A servo under a gripper's palm drives a geared crank above it. This part bridges the two and is the crank's bearing journal. Heights are from the horn's face.

1. The horn is 20 mm across, with M3 threads at ±7 mm from its centre. Its centre screw has a head 5.6 mm across.
2. The palm's plain polymer bearing lies at z = 0.4 to 3.9. Its bore, once pressed in, is 19.96 mm.
3. The crank's underside is at z = 5. It is 3 mm thick, with an 8 mm centre bore and two M3 clearance holes at ±7 mm. The same two screws hold horn, spacer and crank.
4. Torque is up to 1.47 N m. Gear and finger forces push sideways with about 55 N, and the servo should not feel them.
5. The gears' centre distance depends on this part, so the crank must run true to the bearing.
6. It runs dry, in classrooms. 200 are needed a year.

Two diameters must share one axis, so I turn both in one chucking, from 6061-T6.

The journal is 19.88 mm across and 5 mm high, which lifts the crank to its height. In the bearing that leaves about 0.08 mm of play. The side force makes 55 / (19.9 × 3.5) = 0.8 MPa, little for a polymer bearing, and it goes into the palm instead of the servo. The crank lies 4.4 mm above the bearing's middle, though, so up to 0.24 N m of tilt still reaches the servo. The journal is left bare, so its wear is to be tested.

Above it a pilot of 7.96 mm, 2.5 high, centres the crank in its 8 mm bore and stops half a millimetre below the crank's top. The two screws then only have to clamp and drive, so their holes can be 3.2 mm. A 6 mm bore through the middle clears the horn's centre screw. Leading edges are broken by 0.3 mm so that the journal enters the bearing without scraping it.

CAD program (FreeCAD, mm):

```python
"""Horn spacer. The drive crank's journal in the palm: it sets the gears' centre distance and takes their thrust off the servo."""

import FreeCAD as App
import Part
from FreeCAD import Vector

HORN_CIRCLE = 14
M3_CLOSE = 3.2
FLANGE_BORE = 6
BUSH_EDGE = 0.3
HORN_LIFT = 5
JOURNAL_D = 19.88
PILOT_D = 7.96
PILOT_H = 2.5


def turned(*profile):
    """A solid of revolution about Z, from (radius, height) points."""
    points = [Vector(r, 0, z) for r, z in profile]
    face = Part.Face(Part.makePolygon(points + points[:1]))
    return face.revolve(Vector(0, 0, 0), Vector(0, 0, 1), 360)


top = HORN_LIFT + PILOT_H
p = turned((FLANGE_BORE / 2, 0), (JOURNAL_D / 2 - BUSH_EDGE, 0), (JOURNAL_D / 2, BUSH_EDGE), (JOURNAL_D / 2, HORN_LIFT), (PILOT_D / 2, HORN_LIFT),
           (PILOT_D / 2, top - BUSH_EDGE), (PILOT_D / 2 - BUSH_EDGE, top), (FLANGE_BORE / 2, top))
for x in (-HORN_CIRCLE / 2, HORN_CIRCLE / 2):
    p = p.cut(Part.makeCylinder(M3_CLOSE / 2, top + 2, Vector(x, 0, -1)))

result = p
Part.show(result)
```
